This is the dark, glossy face of a small robot for children. It covers the front of the head and frames two lit eyes.

Datum: x from the middle, z up from the table, y backward from the case seam, in mm.

- Lie flush in a recess 2 deep that follows the curved head, from about z 66 to 165 at the middle. Behind the lower edge is a pocket 14.4 wide.
- Use four slots in the wall behind, each 2.3 wide, with outer faces at x ±55, z 129 (6.4 high) and x ±57, z 86 (6.1 high). Each ends in a shoulder at y -7.5.
- Let two light guides show as split rings, 26.7 outside and 20.9 inside with a 3.6 split, at x ±28.7, z 117.3.
- A foam pad pushes it outward at x 0, z 101.
- No visible fasteners, and a child's fingers mustn't get it off.
- Yearly need: 50,000.

I choose black polycarbonate, moulded in a polished cavity: it gives the gloss without paint and stands the bending of a snap. The wall is 1.8 mm, which leaves 0.2 mm in the recess to push the visor past its catches.

Four tabs, 6 mm wide and 1.4 mm thick near their ends, go through the slots. Each has a 0.6 mm barb facing outward. Tab and barb together take 2.0 of the slot's 2.3 mm, so the tab can bend inward and spring back behind the shoulder. With about 10.5 mm free at the lower, shorter pair, the strain is 1.5 x 1.5 x 0.6 / 10.5² = 1.2 %, which polycarbonate stands. The barbs need slides in the mould. The foam then keeps them against their shoulders.

The eye windows are 0.1 mm larger all round than the light guides. A 14 mm land behind the lower edge takes the gate, out of sight.

The part in CadQuery (millimetres):

```python
"""Visor."""

import math
import cadquery as cq

LEAN = 1.5  # head and torso are widest this far past the seam, which gives the rim its draft
HEAD_W, HEAD_D, HEAD_FULL = 127, 95, 2.25  # FULL: 2 is an ellipse in plan, more is squarer
CROWN = 168
HEAD_PROFILE = [(24, 56.5), (34, 59.3), (50, 66.6), (59.6, 77.5), (HEAD_W / 2, 94), (63.2, 114), (59.2, 135), (49.8, 150), (34, 161.2), (17, 166.5), (0, CROWN)]  # half width, height
VISOR_T = 1.8
VISOR_EDGE = [(-11.5, 176), (-14, 161), (-15.3, 148), (-16.4, 137), (-19, 128), (-23, 117), (-24, 107), (-21, 95), (-17.8, 85), (-20.5, 77), (-29, 69.8), (-37, 66), (-56, 60), (-75, 54)]  # seen from the side: y, z
TABS = [(55, 129), (57, 86)]  # outer face x, z; on both sides
TAB_W, TAB_T, TAB_BARB, TAB_NOSE, TAB_CATCH_Y = 6, 1.4, 0.6, 2.7, -7.5
GATE_W, GATE_Y, GATE_Z = 14, -34.8, 66.2  # the land for the visor's gate, behind its lower edge
EYE_X, EYE_Z, EYE_D, EYE_BAND, EYE_SPLIT = 28.7, 117.3, 26.8, 3, 3.5
LENS_PLAY = 0.1
CUP_FLOOR_Y = -28


def inset_points(points, inset, count, tangents=None, until=1):
    """Points at even steps on the curve through the given ones, moved to its left by inset."""
    line = cq.Edge.makeSpline(
        [cq.Vector(*p) for p in points],
        tangents=[cq.Vector(*t) for t in tangents] if tangents else None,
        scale=False,
    )
    moved = []
    for k in range(count + 1):
        p, t = line.positionAt(until * k / count), line.tangentAt(until * k / count)
        moved.append((p.x - t.y * inset, p.y + t.x * inset))
    return moved


def section(z, half_width, half_depth, full, lean=LEAN):
    """A level section of head or torso."""
    points = []
    for k in range(24):
        c, s = math.cos(math.radians(90 + 15 * k)), math.sin(math.radians(90 + 15 * k))
        r = (abs(c) ** full + abs(s) ** full) ** (-1 / full)
        points.append(cq.Vector(half_width * r * c, lean + (half_depth + lean) * r * s, z))
    return cq.Wire.assembleEdges([cq.Edge.makeSpline(points, periodic=True, parameters=list(range(25)))])


def head(inset):
    ratio = (HEAD_D / 2 + LEAN - inset) / (HEAD_W / 2 - inset)
    rows = inset_points(HEAD_PROFILE, inset, 24, tangents=[(1, 0.2), (-1, 0)], until=0.995)
    return cq.Workplane(obj=cq.Solid.makeLoft([section(z, x, x * ratio - LEAN, HEAD_FULL) for x, z in rows]))


def ahead(margin):
    """All that lies in front of the visor's edge, and margin behind it."""
    edge = inset_points(VISOR_EDGE, margin, 40)
    return (
        cq.Workplane("YZ")
        .spline(edge)
        .lineTo(-90, edge[-1][1])
        .lineTo(-90, 200)
        .lineTo(edge[0][0], 200)
        .close()
        .extrude(100, both=True)
    )


def gate_land(play):
    return (
        cq.Workplane("XY")
        .box(GATE_W + 2 * play, 5 + play, 3, centered=False)
        .translate((-GATE_W / 2 - play, GATE_Y - 5, GATE_Z - play))
    )


def visor_tabs():
    barb, nose = TAB_CATCH_Y, TAB_CATCH_Y + TAB_NOSE
    tabs = cq.Workplane("XY")
    for x, z in TABS:
        tabs = tabs.union(
            cq.Workplane("XY", origin=(0, 0, z))
            .polyline([(x, -30), (x, barb), (x + TAB_BARB, barb), (x + TAB_BARB, barb + 0.5), (x - 0.2, nose), (x - TAB_T, nose), (x - TAB_T - 0.3, -30)])
            .close()
            .extrude(TAB_W / 2, both=True)
        )
    return tabs.mirror("YZ", union=True).intersect(head(VISOR_T / 3))


def eye_windows(play):
    """A split ring, seen from the front."""
    eyes = cq.Workplane("XZ", origin=(0, CUP_FLOOR_Y, 0)).pushPoints([(-EYE_X, EYE_Z), (EYE_X, EYE_Z)])
    rings = eyes.circle(EYE_D / 2 + play).extrude(25, combine=False)
    cores = (
        cq.Workplane("XZ", origin=(0, CUP_FLOOR_Y, 0))
        .pushPoints([(-EYE_X, EYE_Z), (EYE_X, EYE_Z)])
        .circle(EYE_D / 2 - EYE_BAND - play)
        .extrude(25)
    )
    split = (
        cq.Workplane("XZ", origin=(0, CUP_FLOOR_Y, 0))
        .center(0, EYE_Z)
        .rect(4 * EYE_D, EYE_SPLIT - 2 * play)
        .extrude(25)
    )
    return rings.cut(cores).cut(split)


def make_visor():
    return (
        head(0)
        .intersect(ahead(0).union(gate_land(0)))
        .cut(head(VISOR_T))
        .cut(eye_windows(LENS_PLAY / 2))
        .union(visor_tabs())
    )


result = make_visor()
```
